One phase of a servo motor feeds four coils in parallel, and this ring spreads its 33 A, or about 60 A for seconds, from one terminal post to the four; at three a motor, 6,000 are needed a year. About the motor's axis, four bare wire ends of 1.3 mm stand 73 mm out at 90 degree steps. The post, with a 4 mm spigot, stands 65 mm out in line with one of them. Other wires pass 60.2 mm out, the nearest 11 degrees to the side of the post. An insulating rim of 99.6 mm lies inside. Four rings and three 0.35 mm films must pile up within 5.2 mm. The joints are soldered or brazed, then potted.

Current and solder both call for copper. The ring is flat, and 6,000 a year is too few to pay for a blanking die of this outline, so it is laser-cut from half-hard sheet.

At 0.91 mm thick, four rings and three films take 4.7 mm of the 5.2 mm, and the wires stand 0.5 mm proud for the solder. The band runs from 103 to 114 mm. One coil is fed directly on the post's arm, so each side carries 33 x 3/8 = 12.4 A through 5 mm², or 2.5 A/mm². Its edge stays clear of the wires at 60.2 mm.

Each arm ends in an open fork with a 1.5 mm gap, which leaves 0.1 mm a side for solder. The post has an 11 mm pad with a 4.2 mm hole, on a neck 9 mm wide.

The part in build123d (millimetres):

```python
"""Phase ring. Joins the starts of every third coil, so that the four of a phase lie in parallel."""

import math
from build123d import *

SLOTS = 12
WIRE_PITCH = 1.45
FIRST_ROW = 50.8
TURNING_ROWS = (15, 0, 13.5, 3, 13.5, 5.5)  # rows of a coil's winding: its start, which this ring joins, and where each layer ends
FIRST_LAYER = 8
PHASES = "UVW"
BUS_D = 114
BUS_BORE = 103
BUS_THICK = 0.91
BUS_ROOT_R = 1
FORK_WIDE = 4.6
FORK_GAP = 1.5  # leaves 0.1 a side round the stripped wire for solder
FORK_PRONG = 1.6
POST_CIRCLE_R = 65
POST_PAD_D = 11
POST_NECK_WIDE = 9
POST_HOLE = 4.2
COIL_START = (FIRST_ROW + TURNING_ROWS[0] * WIRE_PITCH, FIRST_LAYER)


def bus_ring(tail, forks, post=False):
    """A flat copper ring with an open fork for each coil tail that it joins."""
    reach = math.hypot(*tail)
    with BuildSketch(mode=Mode.PRIVATE) as ring:
        Circle(BUS_D / 2)
        with PolarLocations(0, forks):
            Rectangle(reach + FORK_PRONG, FORK_WIDE, align=(Align.MIN, Align.CENTER))
        if post:
            Rectangle(POST_CIRCLE_R, POST_NECK_WIDE, align=(Align.MIN, Align.CENTER))
            with Locations((POST_CIRCLE_R, 0)):
                Circle(POST_PAD_D / 2)
                Circle(POST_HOLE / 2, mode=Mode.SUBTRACT)
        fillet([v for v in ring.vertices() if abs(math.hypot(v.X, v.Y) - BUS_D / 2) < 0.01], BUS_ROOT_R)
        Circle(BUS_BORE / 2, mode=Mode.SUBTRACT)
        with PolarLocations(reach + FORK_PRONG, forks):
            SlotCenterToCenter(2 * FORK_PRONG, FORK_GAP, mode=Mode.SUBTRACT)
    return ring.sketch


with BuildPart() as ring:
    extrude(bus_ring(COIL_START, SLOTS // len(PHASES), post=True), BUS_THICK)

result = ring.part
```
